This piece closes the rear of a servo motor's housing and carries a bearing, a holding brake and an encoder. Datum: the housing's end face, "ahead" meaning into the motor. Points and angles are seen from behind, x to the right and y up.

- Housing: 75 H7 bore, 80 mm fluted outline, M4 threads at (-22, 36) and its quarter turns; O-ring 72 x 1.5.
- Bearing 32 x 9, front face 11 ahead. It must float axially; a 3 mm high wave spring behind it pushes with 190 N. An O-ring 32 x 1.5 round it stops creep.
- Brake: back face 8.5 ahead, recess 38 H8 and 2.8 deep, M3 screws on a 63 circle at 30, 150 and 270 degrees, reaching 8.7 past that face.
- Encoder: seated 3 behind, two M3 on a 46 circle at 0 and 180 degrees.
- Cover: sealed over the encoder and its screws by a gasket; M3 on a 66 circle, 50 degrees either side of the horizontal.
- The shaft is 15 mm at the bearing and 12 mm where it passes out behind.

Loads: 99 N radial, 3.5 N m from the brake. IP65, about 85 C. 10,000 a year.

Bosses, ribs and a rim on one thin plate call for die casting, in A380. Spigot, brake pilot and bearing seat are then turned in one chucking, so brake and shaft share an axis.

The plate is 3 mm and follows the housing's outline. Five ribs, 6 mm high, run from the bearing boss through the brake and encoder bosses to the spigot, and carry the brake's torque outward.

The bearing bore runs on to 1 mm behind the datum, which leaves exactly 3 mm for the spring. Behind it a 2 mm lip with a 24 mm passage takes the 190 N. A 34.5 mm groove squeezes the creep O-ring to 1.25.

The pilot is 37.96 and 2.5 high, so the brake seats on its face and not in the recess.

Brake and cover threads are blind. The brake's drillings stop 1.2 mm short of the outer face, and the encoder's threads, which go right through, open under the sealed cover, so no screw opens a leak.

CAD program (FreeCAD, mm):

```python
"""Rear shield. z = 0 is the housing's end face, and z runs rearward, so "ahead" is negative.

HOUSING_END and the sizes that end in _AT are distances behind the motor's front mounting face.
"""

import math
import FreeCAD as App
import Part
from FreeCAD import Vector

SIDE = 80
EDGE = 0.4
SLIP = 0.04
FLANGE_DRAFT = 1.5
TIE_X, TIE_Y = 22, 36
CORE_DRAFT = 3
M4_CLEAR = 4.5
SPIGOT_L, SPIGOT_BORE = 7, 67.5
GROOVE_FROM = 1.5
GROOVE_W = 2
GROOVE_ROOT_D = 72.7
SCREW_BOSS_D = 6.5
BOSS_DRAFT = 2
RIB_W = 2.4
REAR_BEARING, REAR_BEARING_AT = (15, 20.4, 32, 9), 114
CREEP_GROOVE_D = 34.5
WAVE_L = 3
HOUSING_END = 125
LOBE_R, FLUTE_R = 4, 9
SEAT_D = 75
BRAKE_AT = 99.5
BRAKE_L = 17
BRAKE_PCD, SPACER_ANGLE = 63, 30
BRAKE_PILOT_D, BRAKE_PILOT_H = 38, BRAKE_AT + BRAKE_L - REAR_BEARING_AT
SHIELD_T, SHIELD_EDGE = 3, 0.3
BRAKE_SEAT = HOUSING_END - BRAKE_AT - BRAKE_L
REAR_BOSS_D, PASSAGE_D, SHIELD_RIB_H, ROOT_R = 40, 24, 6, 0.6
BRAKE_THREAD_L, BRAKE_DRILL_L, COVER_THREAD_L, COVER_DRILL_L = 9.5, 10.3, 6, 7.5
ENCODER_PCD = 46
COVER_PCD = 66
COVER_ANGLE = 50
ORIGIN, Z_AXIS = Vector(0, 0, 0), Vector(0, 0, 1)


def tan(degrees):
    return math.tan(math.radians(degrees))


def polar(r, degrees):
    return r * math.cos(math.radians(degrees)), r * math.sin(math.radians(degrees))


def turn(point, degrees):
    c, s = polar(1, degrees)
    return point[0] * c - point[1] * s, point[0] * s + point[1] * c


def ring_of(pcd, count, first=0):
    return [polar(pcd / 2, first + k * 360 / count) for k in range(count)]


TIE_POINTS = [turn((-TIE_X, TIE_Y), 90 * k) for k in range(4)]
SPACER_POINTS = ring_of(BRAKE_PCD, 3, SPACER_ANGLE)
COVER_POINTS = [p for side in (1, -1) for p in ring_of(COVER_PCD, 2, side * COVER_ANGLE)]
ENCODER_POINTS = ring_of(ENCODER_PCD, 2)
SPIGOT_D = SEAT_D - SLIP


def revolved(points):
    """A solid of revolution round z, from its (radius, z) points."""
    corners = [Vector(x, 0, z) for x, z in points]
    face = Part.Face(Part.makePolygon(corners + corners[:1]))
    return face.revolve(ORIGIN, Z_AXIS, 360)


def body_outline(inset, z):
    """Four flats, and at each corner a flute between two lobes, one of them round a tie screw. The flutes clear the screws that mount the motor."""
    flute = (TIE_X + TIE_Y) / 2 + math.sqrt((LOBE_R + FLUTE_R) ** 2 / 2 - (TIE_Y - TIE_X) ** 2 / 4)
    lean = math.degrees(math.atan2(flute - TIE_X, flute - TIE_Y))
    flat = SIDE / 2 - inset

    def on_lobe(degrees):
        x, y = polar(LOBE_R - inset, degrees)
        return TIE_Y + x, TIE_X + y

    middle, low = on_lobe(lean / 2), on_lobe(lean)
    bottom = flute - (FLUTE_R + inset) / math.sqrt(2)
    corner = [(flat, -TIE_X), (flat, TIE_X), middle, low, (bottom, bottom), low[::-1], middle[::-1], (TIE_X, flat)]
    edges = []
    for k in range(4):
        p = [Vector(*turn(q, 90 * k), z) for q in corner]
        edges.append(Part.LineSegment(p[0], p[1]).toShape())
        for i in (1, 3, 5):
            edges.append(Part.Arc(p[i], p[i + 1], p[i + 2]).toShape())
    return Part.Wire(edges)


def spigot_outside(face, way):
    """The spigot that centres an end piece in the housing, from its shoulder to its tip."""
    r = SPIGOT_D / 2
    steps = [(r, 0), (r, SPIGOT_L - 1), (r - EDGE, SPIGOT_L)]
    return [(x, face + way * z) for x, z in steps]


WAVE_SEAT = REAR_BEARING_AT + REAR_BEARING[3] + WAVE_L - HOUSING_END
CREEP_RING_AT = REAR_BEARING_AT + REAR_BEARING[3] / 2
SHIELD_BORE = [(REAR_BEARING[2] / 2 + EDGE, -BRAKE_SEAT - BRAKE_PILOT_H), (REAR_BEARING[2] / 2, 1 - BRAKE_SEAT - BRAKE_PILOT_H), (REAR_BEARING[2] / 2, WAVE_SEAT),
               (PASSAGE_D / 2, WAVE_SEAT), (PASSAGE_D / 2, SHIELD_T - EDGE), (PASSAGE_D / 2 + EDGE, SHIELD_T)]
SHIELD_PILOT = [((BRAKE_PILOT_D - SLIP) / 2 - 0.3, -BRAKE_SEAT - BRAKE_PILOT_H), ((BRAKE_PILOT_D - SLIP) / 2, 0.3 - BRAKE_SEAT - BRAKE_PILOT_H), ((BRAKE_PILOT_D - SLIP) / 2, -BRAKE_SEAT)]
# Points, height, and where the cone's seam is buried: 0 outward in the spigot, 180 inward in the bearing boss
SHIELD_BOSSES = [(SPACER_POINTS, BRAKE_SEAT, 0), (COVER_POINTS, SPIGOT_L - 0.5, 0), (ENCODER_POINTS, SHIELD_RIB_H + 0.5, 180)]
SHIELD_RIM_INSIDE = [(SPIGOT_BORE / 2, -SPIGOT_L), (SPIGOT_BORE / 2 - SPIGOT_L * tan(CORE_DRAFT), 0)]


def shield_ribs():
    """Ribs from the bearing boss through each brake boss and each encoder boss to the spigot."""
    draft = SHIELD_RIB_H * tan(CORE_DRAFT)
    wires = []
    for inset, z in ((draft, -SHIELD_RIB_H), (0, 0)):
        x1, x2 = REAR_BOSS_D / 2 - 1 + inset, SPIGOT_BORE / 2 + 1 - inset
        y = RIB_W / 2 + draft - inset
        wires.append(Part.makePolygon([Vector(x1, -y, z), Vector(x2, -y, z), Vector(x2, y, z), Vector(x1, y, z), Vector(x1, -y, z)]))
    rib = Part.makeLoft(wires, True, True)
    angles = [SPACER_ANGLE + 120 * k for k in range(3)] + [0, 180]
    return [rib.rotated(ORIGIN, Z_AXIS, a) for a in angles]


def shield_roots(part):
    """Where boss, ribs and spigot meet the plate, inside the spigot."""
    roots = []
    for e in part.Edges:
        first, last = e.FirstParameter, e.LastParameter
        points = [e.valueAt(first + t * (last - first)) for t in (0, 0.5, 1)]
        if all(abs(p.z) < 0.01 and math.hypot(p.x, p.y) < SPIGOT_BORE / 2 for p in points):
            roots.append(e)
    return roots


def drills(d, points, z, length):
    return [Part.makeCylinder(d / 2, length, Vector(x, y, z)) for x, y in points]


# Plate with drafted sides and a chamfered rear edge
part = Part.makeLoft([
    body_outline(0, 0),
    body_outline((SHIELD_T - SHIELD_EDGE) * tan(FLANGE_DRAFT), SHIELD_T - SHIELD_EDGE),
    body_outline(SHIELD_T * tan(FLANGE_DRAFT) + SHIELD_EDGE, SHIELD_T),
], True, True)

# Spigot, bearing boss, ribs and screw bosses, then grooves, bores and holes
spigot = revolved([*spigot_outside(0, -1), *SHIELD_RIM_INSIDE])
# The spigot's seam lies inside a brake boss
part = part.fuse(spigot.rotated(ORIGIN, Z_AXIS, SPACER_ANGLE)).removeSplitter()
part = part.fuse(revolved([(0, 0), (0, -BRAKE_SEAT - BRAKE_PILOT_H), *SHIELD_PILOT, (REAR_BOSS_D / 2, -BRAKE_SEAT), (REAR_BOSS_D / 2 + BRAKE_SEAT * tan(BOSS_DRAFT), 0)])).removeSplitter()
part = part.multiFuse(shield_ribs()).removeSplitter()
for points, height, seam in SHIELD_BOSSES:
    bosses = []
    for x, y in points:
        boss = Part.makeCone(SCREW_BOSS_D / 2, SCREW_BOSS_D / 2 + height * tan(CORE_DRAFT), height, Vector(x, y, -height))
        bosses.append(boss.rotated(Vector(x, y, 0), Z_AXIS, math.degrees(math.atan2(y, x)) + seam))
    part = part.multiFuse(bosses).removeSplitter()
part = part.makeFillet(ROOT_R, shield_roots(part))

groove_at = Vector(0, 0, -GROOVE_FROM - GROOVE_W)
groove = Part.makeCylinder(SEAT_D / 2, GROOVE_W, groove_at).cut(Part.makeCylinder(GROOVE_ROOT_D / 2, GROOVE_W, groove_at))
part = part.cut(groove)
part = part.cut(revolved([(0, -BRAKE_SEAT - BRAKE_PILOT_H), *SHIELD_BORE, (0, SHIELD_T)]))
part = part.cut(Part.makeCylinder(CREEP_GROOVE_D / 2, GROOVE_W, Vector(0, 0, CREEP_RING_AT - HOUSING_END - GROOVE_W / 2)))

for holes in (
    drills(3, SPACER_POINTS, -BRAKE_SEAT, BRAKE_THREAD_L),
    drills(2.5, SPACER_POINTS, -BRAKE_SEAT, BRAKE_DRILL_L),
    drills(M4_CLEAR, TIE_POINTS, -1, SHIELD_T + 2),
    drills(3, ENCODER_POINTS, -SPIGOT_L - 1, SPIGOT_L + SHIELD_T + 2),
    drills(3, COVER_POINTS, SHIELD_T - COVER_THREAD_L, COVER_THREAD_L),
    drills(2.5, COVER_POINTS, SHIELD_T - COVER_DRILL_L, COVER_DRILL_L),
):
    for hole in holes:
        part = part.cut(hole)

result = part
Part.show(result)
```
